The front flange mounts a servo motor to its machine and carries the front bearing, which loads it with 812 N radially and 145 N axially. Taking the mounting face as datum, it needs a 95 j6 spigot 3 mm high and four 9 mm holes on a 115 mm circle in a 100 mm square. Behind the face come a 25 x 40 x 7 shaft seal and then a 52 x 15 mm bearing, from 14 to 29 mm. A keeper behind the bearing, recessed to reach 2 mm over its outer ring, so that the keeper's front face stands at 27 mm, is drawn up by four M5 screws on a 62 mm circle, at 45°, put in from the front with 1 mm sealing rings, and located by a 3 mm pin at (31, 0). The casing, bored 92 mm, meets the flange 10 mm behind the face; four M4 tie bolts at (±25, ±44) and a 6 mm pin at (44, 25) enter there. Splash-proof, up to about 80 °C; 5,000 a year.

Spigot, seal, bearing and casing register must share one axis, but most of the rest is plain wall. A380 die casting gives that shape cheaply at 5,000 a year, with 0.5 mm of stock on the faces to be turned.

The front is recessed 86 mm wide, with its floor 9 mm down and 4 mm thick. The 5 mm high M5 heads therefore stay 4 mm behind the mounting face. Each has a spot face, 1 mm deep, for its sealing ring. Four ribs tie the spigot ring to the floor.

The seal goes in from behind, against the hub's front wall. The bearing seat ends at 26.75 mm, 0.25 mm short of the keeper's front face, so the keeper clamps the ring and not the casting. The register is 91.9 mm across, with an O-ring groove. The tie-bolt threads are 7.3 mm deep, about all that a 10 mm plate allows with the drill's run-out. Slots in the back core out the thick places and leave 3 mm of skin.

CAD program (build123d, mm):

```python
"""Front flange."""

from functools import cache
from math import radians, tan
from build123d import *

FRAME = 100
CASING_AT = 10
STOCK = 0.5  # on the faces of die castings that are machined
LEAD_IN = 0.5
CAST_R = 0.8
FRONT_BORE = 92
REGISTER_PLAY = 0.1
REGISTER_L = 6.5
GROOVE_W = 2
GROOVE_DEPTH = 1.15
GROOVE_FROM = 2.5
LOBE_NEAR = 25
LOBE_FAR = 44
TIES = [(sx * LOBE_NEAR, sy * LOBE_FAR) for sy in (1, -1) for sx in (1, -1)]
COVER_SCREWS = [(y, x) for x, y in TIES]
PIN_PLACE = (LOBE_FAR, LOBE_NEAR)
PIN_D = 6
PIN_DEPTH = 6.5
SIDE_SLOT, CORNER_SLOT = ((13, 46.6), (19, 46), 3), ((30.5, 38.2), (32.2, 44.6), 4)
TIE_THREAD = 7.3
SPIGOT_D, SPIGOT_H, BOLT_CIRCLE, BOLT_HOLE = 95, 3, 115, 9
FLANGE_CORNER, FLANGE_DRAFT = 5.5, 1.5
FLANGE_SKIN = 3  # under the pockets in its back
RECESS_D, FLOOR_D, FLOOR_AT, MOAT_AT, FLANGE_WALL = 86, 75, 9, 13, 4
HUB_D, HUB_AT, HUB_DISH, HUB_HOLE = 49, 2.3, 0.8, 26.5
RIB_W, RIB_TIP_R, RIB_ROOT_R = 2.8, 41, 35.5
KEEPER_CIRCLE = 62
KEEPER_HOLE = 5.5
FRONT_BEARING = (25, 52, 15)
FRONT_BEARING_AT = 14
FRONT_SEAT_OVER = 0.01
NEST_D, NEST_SHOULDER_D, NEST_RELIEF, BOSS_D = 59, 46, 1.5, 10
COLLAR_AT = FRONT_BEARING_AT + FRONT_BEARING[2]
KEEPER_PILOT = 2
KEEPER_AT = COLLAR_AT - KEEPER_PILOT
NEST_END_AT = KEEPER_AT - 0.25  # short of the keeper, so that it clamps the ring
KEEPER_PIN_HOLE = 3.2
KEEPER_PIN_DEPTH = 8
KEEPER_PIN_BOSS = 7.5
BONDED_SEAL, SPOT_FACE_D = (5.7, 9, 1), 9.2  # sunk under the head of each keeper screw: bore, outside, thickness
SEAL_D = 40
SEAL_AT = 4.8
CORE_DRAFT = 2
PITCH = {2.5: 0.45, 3: 0.5, 4: 0.7, 5: 0.8, 6: 1}  # ISO metric coarse
POINT = tan(radians(20)) / 2  # height of a 140 degree drill point for each mm of diameter
BASE = (Align.CENTER, Align.CENTER, Align.MIN)
OVER = Rotation(180, 0, 0)


def slope(length, angle):
    return length * tan(radians(angle))


def half_section(*points):
    """The half section of a round piece through (radius, z); a third number rounds that corner."""
    with BuildSketch(Plane.XZ) as section:
        Polygon(*[p[:2] for p in points], align=None)
        for r, z, radius in (p for p in points if len(p) == 3):
            fillet(section.vertices().sort_by_distance((r, z, 0))[0], radius)
    return section.sketch


def drill_depth(d, thread):
    """The tap drill goes on under the thread of a blind hole."""
    return round(thread + 1.6 * PITCH[d], 1)


def tap_drill(d):
    return round(d - PITCH[d], 2)


def drilled_hole(d, depth):
    """A blind hole from the origin down, with the drill's point."""
    with BuildPart() as hole:
        revolve(half_section((0, 0), (d / 2, 0), (d / 2, -depth), (0, -depth - POINT * d)), Axis.Z)
    return hole.part


def tapped_hole(d, thread):
    """A blind metric thread from the origin down."""
    with BuildPart() as hole:
        add(drilled_hole(tap_drill(d), drill_depth(d, thread)))
        with Locations(OVER):
            Cylinder(d / 2, thread, align=BASE)
    return hole.part


def cored_hole(d, depth, draft=2):
    """A cast hole from the origin down."""
    tip = d / 2 - slope(depth, draft)
    with BuildPart() as hole:
        revolve(half_section((0, 0), (d / 2, 0), (tip, -depth, 0.6), (0, -depth)), Axis.Z)
    return hole.part


def cored_slots(slot, depth):
    """Eight cast slots from z = 0 down: one and its mirror image, on each of the four sides."""
    start, end, width = slot
    with BuildPart() as one:
        with BuildSketch():
            SlotCenterPoint((Vector(start) + Vector(end)) / 2, end, width)
        extrude(amount=-depth)
        draft(one.faces().sort_by(Axis.Z)[1:-1], Plane.XY, -CORE_DRAFT)
        fillet(one.edges().group_by(Axis.Z)[0], 0.6)
        mirror(about=Plane.YZ)
    with BuildPart() as slots:
        with PolarLocations(0, 4):
            add(one.part)
    return slots.part


def register_cut(bore, face, way):
    """What turning takes off round a register that stands on the face z = face and points along way."""
    r, root = (bore - REGISTER_PLAY) / 2, bore / 2 - GROOVE_DEPTH
    steps = [(FRAME, 0), (r, 0), (r, GROOVE_FROM), (root, GROOVE_FROM), (root, GROOVE_FROM + GROOVE_W), (r, GROOVE_FROM + GROOVE_W),
             (r, REGISTER_L - LEAD_IN), (r - LEAD_IN, REGISTER_L), (r - LEAD_IN, REGISTER_L + 1), (FRAME, REGISTER_L + 1)]
    return half_section(*[(radius, face + way * z) for radius, z in steps])


@cache
def flange_casting():
    front, back, nest_end = -SPIGOT_H - STOCK, CASING_AT + STOCK, NEST_END_AT + STOCK
    register_end, pocket = CASING_AT + REGISTER_L, FLOOR_AT + FLANGE_WALL
    seat, seal, register = FRONT_BEARING[1] / 2 - 0.3, SEAL_D / 2 - 0.3, FRONT_BORE / 2 + 0.3
    with BuildPart() as casting:
        with BuildSketch(Plane.XY.offset(back)) as plate:
            Rectangle(FRAME, FRAME)
            chamfer(plate.vertices(), FLANGE_CORNER)
        extrude(amount=-back - STOCK, taper=FLANGE_DRAFT)
        Cylinder(RECESS_D / 2 + 1, 2 * FRAME, mode=Mode.SUBTRACT)
        revolve(half_section(
            (HUB_HOLE / 2 - 0.4, HUB_AT + HUB_DISH), (HUB_D / 2 - 6, HUB_AT + HUB_DISH, 12), (HUB_D / 2 - 2, HUB_AT, 3),  # dished seal hub
            (HUB_D / 2 - 0.1, HUB_AT, CAST_R), (HUB_D / 2 + 0.3, FLOOR_AT, CAST_R),
            (FLOOR_D / 2 - 0.2, FLOOR_AT, 1.5), (FLOOR_D / 2 + 0.1, MOAT_AT, CAST_R), (RECESS_D / 2 - 0.7, MOAT_AT, CAST_R),  # floor and moat
            (RECESS_D / 2, front), (SPIGOT_D / 2 + 0.3, front), (SPIGOT_D / 2 + 0.5, -STOCK),  # spigot
            (SPIGOT_D / 2 + 0.5, back), (register + 0.2, back), (register, register_end),  # register
            (FLOOR_D / 2 - 3.4, register_end, CAST_R), (FLOOR_D / 2 - 3.7, pocket, CAST_R), (NEST_D / 2 + 0.6, pocket, CAST_R),
            (NEST_D / 2, nest_end), (seat, nest_end), (seat - 0.6, FRONT_BEARING_AT + STOCK, CAST_R),  # bearing nest
            (seal, FRONT_BEARING_AT + STOCK), (seal - 0.5, SEAL_AT + STOCK, CAST_R), (HUB_HOLE / 2 - 0.6, SEAL_AT + STOCK)), Axis.Z)
        with BuildPart(mode=Mode.PRIVATE) as rib:
            for z, inner, width in ((front, RIB_TIP_R, RIB_W), (MOAT_AT + 1, RIB_ROOT_R, RIB_W + 1.3)):
                with BuildSketch(Plane.XY.offset(z)), Locations((inner, 0)):
                    Rectangle(RECESS_D / 2 + 1 - inner, width, align=(Align.MIN, Align.CENTER))
            loft(ruled=True)
        with PolarLocations(0, 4):
            add(rib.part)
        with Locations((0, 0, pocket - 1)), PolarLocations(KEEPER_CIRCLE / 2, 4, 45):
            Cone(BOSS_D / 2 + 0.5, BOSS_D / 2 - 0.1, nest_end - pocket + 1, align=BASE)
        with Locations((KEEPER_CIRCLE / 2, 0, pocket - 1)):
            Cone(KEEPER_PIN_BOSS / 2 + 0.5, KEEPER_PIN_BOSS / 2 - 0.1, nest_end - pocket + 1, align=BASE)
        with Locations((0, 0, -STOCK)), PolarLocations(BOLT_CIRCLE / 2, 4, 45):
            Cone(BOLT_HOLE / 2 - 0.9, BOLT_HOLE / 2 - 0.3, back + STOCK, align=BASE, mode=Mode.SUBTRACT)
        with Locations((0, 0, back)):
            for slot in (SIDE_SLOT, CORNER_SLOT):
                add(cored_slots(slot, back - FLANGE_SKIN), mode=Mode.SUBTRACT)
            with Locations(*TIES):
                add(cored_hole(tap_drill(4) - 0.2, back - FLANGE_SKIN), mode=Mode.SUBTRACT)
            with Locations(*COVER_SCREWS):
                add(cored_hole(PIN_D - 0.4, PIN_DEPTH + STOCK), mode=Mode.SUBTRACT)
        with Locations((0, 0, nest_end)), PolarLocations(KEEPER_CIRCLE / 2, 4, 45):
            add(cored_hole(KEEPER_HOLE - 0.3, nest_end - FLOOR_AT - 2), mode=Mode.SUBTRACT)
    return casting.part


spigot, seat, seal = SPIGOT_D / 2, (FRONT_BEARING[1] + FRONT_SEAT_OVER) / 2, SEAL_D / 2
relief = FRONT_BEARING_AT - NEST_RELIEF
with BuildPart() as flange:
    add(flange_casting())
    revolve(half_section((0, -SPIGOT_H), (spigot - LEAD_IN, -SPIGOT_H), (spigot, LEAD_IN - SPIGOT_H), (spigot, 0), (FRAME, 0),
                         (FRAME, -2 * SPIGOT_H), (0, -2 * SPIGOT_H)), Axis.Z, mode=Mode.SUBTRACT)
    revolve(register_cut(FRONT_BORE, CASING_AT, 1), Axis.Z, mode=Mode.SUBTRACT)
    revolve(half_section((0, 0), (HUB_HOLE / 2, 0), (HUB_HOLE / 2, SEAL_AT), (seal, SEAL_AT), (seal, relief - LEAD_IN), (seal + LEAD_IN, relief),
                         (NEST_SHOULDER_D / 2, relief), (NEST_SHOULDER_D / 2, FRONT_BEARING_AT), (seat, FRONT_BEARING_AT),
                         (seat, NEST_END_AT - LEAD_IN), (seat + LEAD_IN, NEST_END_AT), (RECESS_D / 2, NEST_END_AT),
                         (RECESS_D / 2, KEEPER_AT + 2), (0, KEEPER_AT + 2)), Axis.Z, mode=Mode.SUBTRACT)
    with PolarLocations(BOLT_CIRCLE / 2, 4, 45):
        Hole(BOLT_HOLE / 2)
    with PolarLocations(KEEPER_CIRCLE / 2, 4, 45):
        Hole(KEEPER_HOLE / 2)
    with Locations((0, 0, FLOOR_AT)), PolarLocations(KEEPER_CIRCLE / 2, 4, 45):
        Cylinder(SPOT_FACE_D / 2, BONDED_SEAL[2], align=BASE, mode=Mode.SUBTRACT)
    with Locations(*[(x, y, CASING_AT) for x, y in TIES]):
        add(tapped_hole(4, TIE_THREAD), mode=Mode.SUBTRACT)
    with Locations((*PIN_PLACE, CASING_AT)):
        add(drilled_hole(PIN_D, PIN_DEPTH), mode=Mode.SUBTRACT)
    with Locations((KEEPER_CIRCLE / 2, 0, NEST_END_AT)):
        add(drilled_hole(KEEPER_PIN_HOLE, KEEPER_PIN_DEPTH), mode=Mode.SUBTRACT)

result = flange.part
```
